The lid of an unmanned helicopter's gearbox also hangs the aircraft from its rotor: it passes 1.6 kN of lift from a mast tower into two side plates 200 mm apart, each with M6 screws at -130, -20, 60 and 130 mm from the mast (positive aft), 6 mm above the joint with the case. The tower has an 82 mm spigot and six M6 screws on a 96 mm circle; 100 mm ahead of the mast a 42 × 12 mm pinion bearing must sit with its lower face 5 mm below the joint; the case takes seven M5 screws and two 6 mm dowels; and three servos stand on top, each on four M4 screws. A breather (M12) and a speed sensor (M8) go through it, oil must stay in, and 40 are needed a year.

One plate does three jobs here: cover, bearing housing and cross-member. It is milled from 6061-T6, 300 × 200 × 12 mm, so its long edges bear directly on the side plates.

Treated as a beam over 200 mm, 1.6 kN in the middle gives 80 N m. Across the mast and pinion bores some 176 mm of width is left, with a modulus of 4,200 mm³, so the stress stays near 19 MPa. The 12 mm is set rather by the M6 threads in the edges, which keep 3 mm of metal above and below.

A round boss reaches 5 mm down to the pinion's bearing. Its pocket stops 3.5 mm short of the top face, so no seal is needed there. The M5 heads are sunk 5.5 mm, which leaves the top flat for the servos.

CAD program (CadQuery, mm):

```python
"""Gearbox lid."""

import math
import cadquery as cq

SIDES = (-1, 1)  # left, right
PITCH = {3: 0.5, 4: 0.7, 5: 0.8, 6: 1, 8: 1.25, 10: 1.5, 12: 1.75, 16: 2}
CLEARANCE = {3: 3.4, 4: 4.5, 5: 5.5, 6: 6.6, 8: 9, 10: 11, 12: 13}
LEAD_IN = 0.5
RING_PRESS = 0.012  # at a ball bearing: k5 on the shaft, N7 in the housing


def sin(a):
    return math.sin(math.radians(a))


def cos(a):
    return math.cos(math.radians(a))


def polar(r, a):
    return r * cos(a), r * sin(a)


def tapped(body, plane, size, depth, places):
    """Blind threads, each with two pitches of tap drill below it."""
    drill = round(size - PITCH[size], 1)
    return (
        body.copyWorkplane(cq.Workplane(plane))
        .pushPoints(places)
        .hole(size, depth)
        .pushPoints(places)
        .hole(drill, depth + 2 * PITCH[size])
    )


BEARINGS = {"6004": (20, 42, 12, 27), "6005": (25, 47, 12, 32), "6205": (25, 52, 15, 33.6), "3206": (30, 62, 23.8, 42), "61812": (60, 78, 10, 66)}  # bore, outside, width, inner ring
PLATE_Y = 100
MODULE = 2
PINION_TEETH = 20
GEAR_TEETH = 80
PINION_X = -MODULE * (PINION_TEETH + GEAR_TEETH) / 2
CASE_ROOM = (85, 29)
EAR_OUT = 11
CASE_BOLTS = [*(polar(CASE_ROOM[0] + EAR_OUT, a) for a in (0, 55, 115, -115, -55)), *((PINION_X + x, y) for x, y in (polar(CASE_ROOM[1] + EAR_OUT, a) for a in (120, -120)))]
CASE_DOWELS = [polar(CASE_ROOM[0] + EAR_OUT, 28), (PINION_X - CASE_ROOM[1] - EAR_OUT, 0)]
LID_LENGTH, LID, LID_BOLTS = 300, 12, (-130, -20, 60, 130)
FILLER = (0, 70)
PICKUP = (0, -66)
PINION_BEARINGS_Z = (-64, -5)
END_FLOAT = 0.3
TOWER_R = 41
TOWER_BOLTS = [polar(48, 30 + 60 * k) for k in range(6)]

LINK_R = 58
SERVO_AZIMUTHS = (60, 180, -60)
SERVO_ARM = 30
SERVO_HOLES = [(x, y) for x in (-22, 22) for y in (31, 80)]
SERVO_AXES = [cq.Location((0, 0, 0), (0, 0, 1), a) * cq.Location((LINK_R + SERVO_ARM, 0, 0)) for a in SERVO_AZIMUTHS]
SERVOS = [p * cq.Location((0, 0, 0), (0, 0, 1), 180 if k == 0 else 0) for k, p in enumerate(SERVO_AXES)]
SERVO_SCREWS = [(p * cq.Location((x, y, 0))).toTuple()[0][:2] for p in SERVOS for x, y in SERVO_HOLES]

TOP = cq.Plane(origin=(0, 0, LID), xDir=(1, 0, 0), normal=(0, 0, 1))

lid = (
    cq.Workplane("XY")
    .box(LID_LENGTH, 2 * PLATE_Y, LID, centered=(True, True, False))
    .edges("|Z")
    .fillet(10)
)
boss = (
    cq.Workplane("XY")
    .center(PINION_X, 0)
    .circle(CASE_ROOM[1] - 3)
    .extrude(PINION_BEARINGS_Z[1])
)
lid = lid.union(boss)

# pinion bearing seat, from below
under = cq.Plane(origin=(PINION_X, 0, PINION_BEARINGS_Z[1]), xDir=(1, 0, 0), normal=(0, 0, -1))
lid = (
    lid.copyWorkplane(cq.Workplane(under))
    .pushPoints([(0, 0)])
    .cboreHole(34, BEARINGS["6004"][1] - RING_PRESS, BEARINGS["6004"][2] + END_FLOAT, BEARINGS["6004"][2] + 1.5)
    .faces("<Z")
    .edges(cq.selectors.RadiusNthSelector(0))
    .chamfer(LEAD_IN)
)

# holes through the plate, from above
lid = (
    lid.copyWorkplane(cq.Workplane(TOP))
    .pushPoints([(0, 0)])
    .cskHole(2 * TOWER_R, 2 * (TOWER_R + LEAD_IN), 90)
    .pushPoints(CASE_BOLTS)
    .cboreHole(CLEARANCE[5], 10, 5.5)
    .pushPoints(CASE_DOWELS)
    .hole(6.02)
    .pushPoints(TOWER_BOLTS)
    .hole(6)
    .pushPoints([FILLER])
    .hole(12)
    .pushPoints([PICKUP])
    .hole(8)
)

lid = tapped(lid, TOP, 4, 8.2, SERVO_SCREWS)
for s in SIDES:
    side = cq.Plane(origin=(0, s * PLATE_Y, LID / 2), xDir=(1, 0, 0), normal=(0, s, 0))
    lid = tapped(lid, side, 6, 14, [(x, 0) for x in LID_BOLTS])

result = lid
```
